Between its large upper and lower openings, a UAV's fuselage side is only a narrow strip of 1.6 mm ASA skin. This part stiffens the left strip from inside and gives both removable covers something to land on. Measures are y aft of the nose tip and z above ground.
- Skin's outside: half width 160, 186, 183 and 165 mm at y 200, 400, 650 and 950; widest near z 570.
- Upper opening's edge: from z 613 at y 108 to z 650 at y 897.
- Lower opening's edge: z 511, from y 122 to 965.
- M4 cover screws at (y, z) 215, 630 and 790, 657; 168, 499; 580, 499; 682, 499; 922, 499. Their nuts have 14 mm bases and sit behind this part.
- Three 6 mm frames are bonded to it, with front faces at y 144, 460 and 740.
- Outdoor use; 60 a year.

The part has to follow a doubly curved skin closely enough to be glued to it all along the strip. At 60 a year I vacuum-form it from ASA, the skin's own plastic, so both move alike with heat and take the same adhesive. It is 1.5 mm thick and lies 0.1 mm inside the skin, which roughly doubles the strip.

It runs from y 128 to 980 and from z 486 to 672. That leaves a flange 25 mm deep below the lower seam, and one above the upper seam that narrows from 58 mm in front to 22 mm behind. The screws stand 12 mm from the seams, so a 14 mm nut base fits on the flange with at least 6 mm to spare at the edge. All four edges are straight cuts in the side view, so trimming needs only a simple fixture. The six holes are 4.5 mm, which gives the M4 screws half a millimetre to find their nuts.

CAD program (CadQuery, mm):

```python
"""Left liner. Doubles the fuselage side, and stands out above and below it as the covers' flange."""

import math
import cadquery as cq

CLEAR = {3: 3.4, 4: 4.5, 5: 5.5, 6: 6.6, 10: 10.2, 12: 12.2}
HULL = ((0, 0, 562, 562, 562, 2, 2), (55, 94, 491, 678, 563, 2.1, 2.1), (200, 160, 452, 771, 565, 2.2, 2.3), (400, 186, 441, 821, 567, 2.2, 2.7),
        (650, 183, 440, 820, 570, 2.3, 3.1), (950, 165, 444, 791, 574, 2.8, 3.3), (1200, 149, 452, 768, 579, 3.6, 4.3), (1385, 139, 461, 740, 583, 4.2, 4.5))
HULL_WALL = 1.6
MOULD_DRAFT = 2
COVER_SCREWS = ((215, 630), (790, 657))
BELLY_SCREWS = ((168, 499), (580, 499), (682, 499), (922, 499))
LINER_Y, LINER_Z, LINER_WALL, LINER_IN = (128, 980), (486, 672), 1.5, HULL_WALL + 0.1
Y = cq.Vector(0, 1, 0)


def sin(a): return math.sin(math.radians(a))


def cos(a): return math.cos(math.radians(a))


def tan(a): return math.tan(math.radians(a))


def spread(y):
    """A measure along the body that stays smooth round its closed end."""
    return math.sqrt(min(max((y - HULL[0][0]) / (HULL[-1][0] - HULL[0][0]), 0), 1))


def battens(rows):
    """The natural splines through the rows: their knots, and their curvature there."""
    us, bends = [spread(r[0]) for r in rows], []
    for column in list(zip(*rows))[1:]:
        sweep = [(0, 0)]
        for k in range(1, len(us) - 1):
            a, b = us[k] - us[k - 1], us[k + 1] - us[k]
            pivot = 2 * (a + b) - a * sweep[-1][0]
            sweep.append((b / pivot, (6 * ((column[k + 1] - column[k]) / b - (column[k] - column[k - 1]) / a) - a * sweep[-1][1]) / pivot))
        bend = [0]
        for c, d in reversed(sweep):
            bend = [d - c * bend[0]] + bend
        bends.append(bend)
    return us, bends


KNOTS, BENDS = battens(HULL)


def station(u):
    k = min(max(sum(knot <= u for knot in KNOTS) - 1, 0), len(KNOTS) - 2)
    h = KNOTS[k + 1] - KNOTS[k]
    t = (u - KNOTS[k]) / h
    y = HULL[0][0] + (HULL[-1][0] - HULL[0][0]) * u * u
    return y, *((1 - t) * a + t * b - h * h / 6 * t * (1 - t) * ((2 - t) * m[k] + (1 + t) * m[k + 1]) for a, b, m in zip(HULL[k][1:], HULL[k + 1][1:], BENDS))


def outer_point(u, angle):
    y, half, keel, crown, mid, above, below = station(u)
    n, high = (above, crown - mid) if angle >= 0 else (below, mid - keel)
    r = (abs(cos(angle)) ** n + abs(sin(angle)) ** n) ** (-1 / n)
    x = half * r * cos(angle)
    return cq.Vector(x, y, mid + (high - tan(MOULD_DRAFT) * x) * r * sin(angle))


def normal_at(u, angle):
    along = outer_point(u + 1e-4, angle) - outer_point(u - 1e-4, angle)
    return along.cross(outer_point(u, angle + 0.02) - outer_point(u, angle - 0.02)).normalized()


def skin_point(u, angle, wall):
    """On the left half, from -90 at the keel to 90 at the crown, and so far under the outside."""
    return outer_point(u, angle) - normal_at(u, angle) * wall


def root_of(f, low, high, steps=20):
    for _ in range(steps):
        middle = (low + high) / 2
        low, high = (low, middle) if f(middle) > 0 else (middle, high)
    return (low + high) / 2


def half_section(y, wall, count=20):
    points, inside = [], lambda u: min(max(u, 0.002), 1.01)
    for k in range(count + 1):
        angle, u = 180 * k / count - 90, inside(spread(y))
        for _ in range(5):
            here = skin_point(u, angle, wall).y
            u = inside(u + (y - here) * 1e-4 / (skin_point(u + 1e-4, angle, wall).y - here))
        p = skin_point(u, angle, wall)
        points.append(cq.Vector(p.x if 0 < k < count else 0, y, p.z))
    return points


def flank_through(points):
    ends = [cq.Vector(s * abs(b.x - a.x), 0, abs(b.x - a.x) * tan(MOULD_DRAFT)) for s, a, b in ((1, *points[:2]), (-1, *points[-2:]))]
    return cq.Edge.makeSpline(points, tangents=ends, parameters=list(range(len(points))), scale=False)


def section(y, wall):
    points = half_section(y, wall)
    return cq.Wire.assembleEdges([flank_through(points), cq.Edge.makeLine(points[-1], points[0])])


def body(wall, count=40):
    """The left half of the room inside a wall of the hull."""
    blunt = 3 + wall  # the half width at which the closed end is cut off
    tip = blunt / (station(0.01)[1] * 100)
    ys = [skin_point(tip + (1 - tip) * k / count, 0, wall).y for k in range(count)]
    return cq.Workplane(obj=cq.Solid.makeLoft([section(y, wall) for y in ys + [HULL[-1][0]]]))


def seat(y, z):
    """The place on the outside at y and at height z; its z axis points outward."""
    u = spread(y)
    angle = root_of(lambda a: outer_point(u, a).z - z, -90, 90)
    n = normal_at(u, angle)
    return cq.Plane(outer_point(u, angle), Y - n * n.y, n)


def skin_hole(place, d, depth=6, lead=3):
    return cq.Workplane(place).workplane(offset=lead).circle(d / 2).extrude(-(lead + depth))


liner = (
    body(LINER_IN)
    .intersect(
        cq.Workplane("XY", origin=(150, sum(LINER_Y) / 2, sum(LINER_Z) / 2))
        .box(200, LINER_Y[1] - LINER_Y[0], LINER_Z[1] - LINER_Z[0])
    )
    .cut(body(LINER_IN + LINER_WALL))
)
for y, z in COVER_SCREWS + BELLY_SCREWS:
    liner = liner.cut(skin_hole(seat(y, z), CLEAR[4], 8))

result = liner
```
